A slip ring's leads leave a turning spindle through a 10 mm tube on its axis. The tube must not turn. Design what holds it to the fixed neck.

Measure from the neck's face, along the spindle's axis, and sideways from that axis. Two M3 threads, 6 deep, lie in the face at x -47, y ±6. A worm wheel turns with the spindle: 31.5 radius up to 21 from the face, its locknut 22.5 radius up to 28, and the spindle's end at 30. The tube ends at 38. A rubber grommet grips it; the grommet fits a 14 mm hole in sheet and stands 2 mm proud on both sides. It may give a little, since the tube never runs quite true.

Drag is at most 0.1 N m. An encoder beside the wheel, up to 27 from the face, leaves the strip y ±12 free from x -35 outward. 200 a year, inside a closed housing.

The tube has to be caught beyond the spindle's end, and the only threads are out beside the wheel. A strip that steps up and over joins the two: laser-cut 5052 sheet, 1.52 mm, bent twice to a Z with 2 mm inside radii.

It is 22 mm wide, so its foot and upright stay inside the free strip, and the arm passes over the encoder. The foot takes two M3 screws through 3.4 mm holes. The upright's inner face stands at 36 mm, 4.5 clear of the wheel. The arm lies 34 mm from the neck. With the grommet's lip that leaves 2 mm to the spindle's end. The arm runs 11 mm past the axis, so metal surrounds the 14 mm hole.

The drag of 0.1 N m reaches the foot as a pure twist. The two screws, 12 mm apart, take it with only about 8 N each, and the upright sees about 6 MPa of shear, so thin sheet is ample. The grommet takes up the tube's wobble, so the slip ring's bearings aren't forced.

CAD program (build123d, mm):

```python
"""Slip ring stay. Holds the lead tube, and with it the slip ring's rotor, still; a grommet lets them float."""

from build123d import *

FOIL = 1.52
BEND_R = 2  # inside radius in thin sheet
CLEAR = {3: 3.4, 4: 4.5, 5: 5.5, 6: 6.6, 8: 9}
STAY_SCREWS = [(-47, -6), (-47, 6)]
STAY_Z = 34
STAY_HOLE = 14
DOWN = (Align.CENTER, Align.CENTER, Align.MAX)


def on_top(points, z):
    return [Pos(x, y, z) for x, y in points]


def bore(d, depth):
    Cylinder(d / 2, depth, align=DOWN, mode=Mode.SUBTRACT)


def bent_section(plane, line, t, r=BEND_R):
    """The section of a bent sheet: t thick to the left of the line, with inside radius r."""
    near = [Vector(p) for p in line]
    ways = [(b - a).normalized() for a, b in zip(near, near[1:])]
    left = [Vector(-w.Y, w.X) for w in ways]
    far = [p + (m + n) * (t / (1 + m.dot(n))) for p, m, n in zip(near, left[:1] + left, left + left[-1:])]
    with BuildSketch(plane) as section:
        Polygon(*near, *far[::-1], align=None)
        for p, q, a, b in zip(near[1:], far[1:], ways, ways[1:]):
            inner, outer = (q, p) if a.cross(b).Z > 0 else (p, q)
            fillet(section.vertices().sort_by_distance(inner)[0], r)
            fillet(section.vertices().sort_by_distance(outer)[0], r + t)
    return section.sketch


with BuildPart() as stay:
    extrude(bent_section(Plane.XZ, [(-53, 0), (-36, 0), (-36, STAY_Z), (11, STAY_Z)], FOIL), amount=11, both=True)
    with Locations(*on_top(STAY_SCREWS, FOIL)):
        bore(CLEAR[3], FOIL)
    with Locations((0, 0, STAY_Z + FOIL)):
        bore(STAY_HOLE, FOIL)

result = stay.part
```
